In a wire EDM, two bars lie on insulating posts and carry the two beams that hold the work. This is one bar; 100 are needed a year.

Datum: the middle of the bar's underside.

1. Three posts of 60 mm diameter stand under it at 0 and ±270 mm along its length. Each has an M12 thread in its top.
2. The two beams cross it at right angles. They are 60 mm wide and stand up to 680 mm apart between centres. Users move them inward to suit the work, in steps of 50 mm or less.
3. Each beam brings two M10 screws, 36 mm apart across the bar, that reach 17 mm below the beam.
4. A wire head passes under the beams, so their undersides need at least 35 mm over the posts.
5. Worst load: 600 kg of work near one end, so 2950 N from each beam.
6. The bar is live. A cable lug with a 6 mm hole has to be fixed to one long side.
7. Water-based fluid wets it constantly.

The beams must be movable, and at their widest they stand outside the outer posts. I mill the bar from stainless 420, which resists the fluid and gives firm threads for repeated resetting.

It is 740 mm long, so the full width of each beam is carried at the 680 mm setting. It is 60 mm wide like the posts, and 40 mm high, which gives the wire head its room. Over an outer post the bending moment is 2950 x 70 = 207 N m. Across the screw's counterbore that makes about 19 MPa.

Two rows of 18 M10 threads, 40 mm apart along the bar and 36 mm across it, set the beams' places. They are 23 mm deep, so the screws don't bottom. The three M12 screws sit in counterbores 14 mm deep, and their heads stay below the beams. An M6 thread in one side takes the lug.

The model, in CadQuery:

```python
"""Cross bar."""

import cadquery as cq

STAND_W = 60
CROSS_BAR_H = 40
POST_PITCH, WORK_BEAM_SPAN, BEAM_STEP, BEAM_SCREW_SPAN = 270, 680, 40, 36
WORK_TERMINAL_X = -160
PITCH = {6: 1}
CLEARANCE = {12: 13.5}
COUNTERBORE = {12: 20}
CROSS_BAR_SCREW, CROSS_BAR_GRIP = 12, 26
WORK_BEAM_SCREW = 10
TERMINAL_SCREW, TERMINAL_SCREW_LENGTH = 6, 12


def make_cross_bar():
    """Two rows of threads let the beams be set to the work's length."""
    return (
        cq.Workplane("XY")
        .box(WORK_BEAM_SPAN + STAND_W, STAND_W, CROSS_BAR_H, centered=(True, True, False))
        .faces(">Z").workplane(origin=(0, 0, CROSS_BAR_H))
        .rarray(BEAM_STEP, BEAM_SCREW_SPAN, WORK_BEAM_SPAN // BEAM_STEP + 1, 2)
        .hole(WORK_BEAM_SCREW, 23)
        # Clearance holes and counterbores
        .faces(">Z").workplane(origin=(0, 0, CROSS_BAR_H))
        .pushPoints([(-POST_PITCH, 0), (0, 0), (POST_PITCH, 0)])
        .cboreHole(CLEARANCE[CROSS_BAR_SCREW], COUNTERBORE[CROSS_BAR_SCREW], CROSS_BAR_H - CROSS_BAR_GRIP)
        # Terminal's thread, with room for the lead of the tap
        .faces("<Y").workplane(origin=(WORK_TERMINAL_X, -STAND_W / 2, CROSS_BAR_H / 2))
        .hole(TERMINAL_SCREW, TERMINAL_SCREW_LENGTH + 3.5 * PITCH[TERMINAL_SCREW])
    )


result = make_cross_bar()
```
